At the top of a drone's 8 mm carbon mast, a holder must carry a 28 g compass and satellite puck, level and pointing true. The puck is 48 mm across with a flat 33 mm wide beneath it and M2 threads 11 mm either side of the mast's axis, on a line across the aircraft; its screws can only be driven from below. The mast has a 2.6 mm cross hole 5 mm below its upper end, running fore and aft, for an M2.5 screw from the rear. The holder works outdoors, must not disturb the compass, and is needed 150 times a year.

Aluminium 6061-T6 doesn't disturb a compass, and apart from three drilled holes everything about this part is round, so I turn it from bar and anodise it.

The platter is 29 mm across and 3 thick, which fits within the puck's flat and leaves 2.4 mm outside the 2.2 mm screw holes. Below it a 9 mm neck drops to a 14 mm collar. The screws stand at 11 mm radius and the collar ends at 7, so a driver passes beside it. The neck is solid, and 1.5 mm radii blend it into platter and collar.

The bore is 8.1 mm and 22 deep, because an 11 mm skirt continues 12 mm below the collar. That limits lean to 0.1 / 22 rad, about 0.3 degrees, before bonding. The cross hole is drilled square to the line of the puck's screws, so one screw clocks the compass to the mast. In a plain 2.5 mm hole an M2.5 screw would slide with nothing to hold it, so I drill 2.05 mm and tap M2.5 x 0.45 through the collar's rear wall, whose 2.95 mm give six turns of thread.

The model, in CadQuery:

```python
"""Mast head. z = 0 is the underside of its collar."""

import cadquery as cq

CLEAR = {2: 2.2, 2.5: 2.7, 3: 3.2, 4: 4.3}
MAST_BORE = 8.1
HEAD_D, HEAD_DEPTH, HEAD_L, HEAD_NECK, PLATTER_D, PLATTER_Z, HEAD_H, HEAD_SCREW_Z = 14, 10, 11.5, 9, 29, 15.5, 18.5, 5
HEAD_SKIRT, HEAD_BLEND = (11, 12), 1.5
PUCK_SCREWS = [(0, 11), (0, -11)]
EDGE = 0.5

skirt, low = HEAD_SKIRT[0] / 2, -HEAD_SKIRT[1]
head = (
    cq.Workplane("XZ")
    .moveTo(0, low)
    .lineTo(skirt - EDGE, low)
    .lineTo(skirt, low + EDGE)
    .lineTo(skirt, 0)
    .lineTo(HEAD_D / 2 - EDGE, 0)
    .lineTo(HEAD_D / 2, EDGE)
    .lineTo(HEAD_D / 2, HEAD_L)
    .lineTo(HEAD_NECK / 2 + HEAD_BLEND, HEAD_L)
    .tangentArcPoint((-HEAD_BLEND, HEAD_BLEND))
    .lineTo(HEAD_NECK / 2, PLATTER_Z - HEAD_BLEND)
    .tangentArcPoint((HEAD_BLEND, HEAD_BLEND))
    .lineTo(PLATTER_D / 2 - EDGE, PLATTER_Z)
    .lineTo(PLATTER_D / 2, PLATTER_Z + EDGE)
    .lineTo(PLATTER_D / 2, HEAD_H - EDGE)
    .lineTo(PLATTER_D / 2 - EDGE, HEAD_H)
    .lineTo(0, HEAD_H)
    .close()
    .revolve(360, (0, 0), (0, 1))
)
head = (
    head.faces("<Z")
    .workplane(origin=(0, 0, 0))
    .cskHole(MAST_BORE, MAST_BORE + 2 * EDGE, 90, depth=HEAD_DEPTH - low)
)
# drilled at the core size, then tapped M2.5 x 0.45
head = head.cut(cq.Workplane("YZ", origin=(0, 0, HEAD_SCREW_Z)).circle(2.05 / 2).extrude(-HEAD_D / 2))
head = head.faces(">Z").workplane(origin=(0, 0, 0)).pushPoints(PUCK_SCREWS).hole(CLEAR[2])

result = head
```
